- Sheet of a servo motor's stator: carries the alternating flux and twelve coils.
- Datum: the shaft's axis. The finished stack is 100 long.
- Outside: an aluminium housing bored 165 H7, which must grip the stack. Round the front 25 of the stack it is bored 165.3 instead, for a film of class H epoxy that cures in the hot housing.
- Inside: an eight-pole rotor 100.8 across. It may run 0.4 nearer on one side through tolerances.
- Field in the gap peaks at about 0.95 T, at 100 Hz.
- Each coil: 41 turns of two 1.06 mm wires, over a 0.3 liner; a 12 x 1 wedge closes each slot from behind. Neighbouring coils lie 2 apart, with a 1 mm separator between them.
- The sheets must end up as one rigid stack.
- 600,000 a year. The same number of rotor sheets, 98 across, is needed, and there is money for one tool between them.

Six hundred thousand a year means a progressive die. The sheet is M400-50A, 0.5 thick, so 200 make the stack. The bore is 102, which leaves the rotor 0.6, or 0.2 at the worst. It also lets the 98 mm rotor sheet drop out of the middle of the same strip.

Twelve teeth 15 wide carry one coil each. A tooth collects 0.95 x 1.73 x 51/4 = 21 T mm of flux, or 1.4 T across its width. Behind the deepest point of a slot 7.5 of yoke remains; half a pole's flux, 0.95 x 51/4 = 12 T mm, puts 1.6 T there.

The coil's space beside each tooth is about 147 mm² and its copper 72, so it is half full, which winding in place can reach. The slot's mouth is 4 wide for the wire.

The outside is 165.18, a nominal 0.18 tight in the housing's 165 bore. With the sheet 0.06 small and the bore at its upper limit, 0.08 is left. Aluminium outgrows steel by about 0.0018 per degree on this diameter, so that grip is gone after some 45 degrees of warming, and the nominal one after 100. The shrink fit alone can't hold the stack in a hot motor; the epoxy must. The motor's peak of 67 N m puts 67,000 / (π x 165 x 25 x 82.5) = 0.06 MPa on the film, and a hot class H epoxy bears 2 or more. Six round notches in the rim take the stack's welds below the fitted surface.

CAD program (CadQuery, mm):

```python
"""Stator lamination."""

import math
import cadquery as cq

LAMINATION_T = 0.5
STATOR_D, STATOR_BORE, SHRINK = 165, 102, 0.18
SLOTS, TOOTH_W, SLOT_MOUTH, TIP_R, YOKE_R = 12, 15, 4, 54, 72.5
HALF_SLOT = 180 / SLOTS
NOTCHES, NOTCH_D, NOTCH_R = 6, 5, 83  # for the stack's welds
LINER_R = 0.5


def sin(degrees):
    return math.sin(math.radians(degrees))


def cos(degrees):
    return math.cos(math.radians(degrees))


def beside_tooth(along, across):
    """A point given along and across the tooth below a slot, in the frame of that slot (which lies on +x)."""
    return along * cos(HALF_SLOT) + across * sin(HALF_SLOT), -along * sin(HALF_SLOT) + across * cos(HALF_SLOT)


def slot_corners():
    """Half a slot, from its mouth to the middle of its floor."""
    flank_start = (TIP_R - TOOTH_W / 2 * sin(HALF_SLOT)) / cos(HALF_SLOT)
    return [(STATOR_BORE / 2 - 2, -SLOT_MOUTH / 2), (TIP_R, -SLOT_MOUTH / 2), beside_tooth(flank_start, TOOTH_W / 2),
            beside_tooth(YOKE_R, TOOTH_W / 2), (YOKE_R / cos(HALF_SLOT), 0)]


def slot_cutter():
    half = slot_corners()
    return (
        cq.Workplane("XY")
        .polyline(half + [(x, -y) for x, y in half[-2::-1]])
        .close()
        .extrude(LAMINATION_T)
        .edges("|Z")
        .filter(lambda e: abs(e.Center().y) > SLOT_MOUTH or e.Center().x > YOKE_R)
        .fillet(LINER_R)
    )


lamination = (
    cq.Workplane("XY")
    .circle((STATOR_D + SHRINK) / 2)
    .circle(STATOR_BORE / 2)
    .extrude(LAMINATION_T)
)

slot = slot_cutter()
for i in range(SLOTS):
    lamination = lamination.cut(slot.rotate((0, 0, 0), (0, 0, 1), HALF_SLOT + i * 360 / SLOTS))

notches = (
    cq.Workplane("XY")
    .polarArray(NOTCH_R, 0, 360, NOTCHES)
    .circle(NOTCH_D / 2)
    .extrude(LAMINATION_T)
)

result = lamination.cut(notches)
```
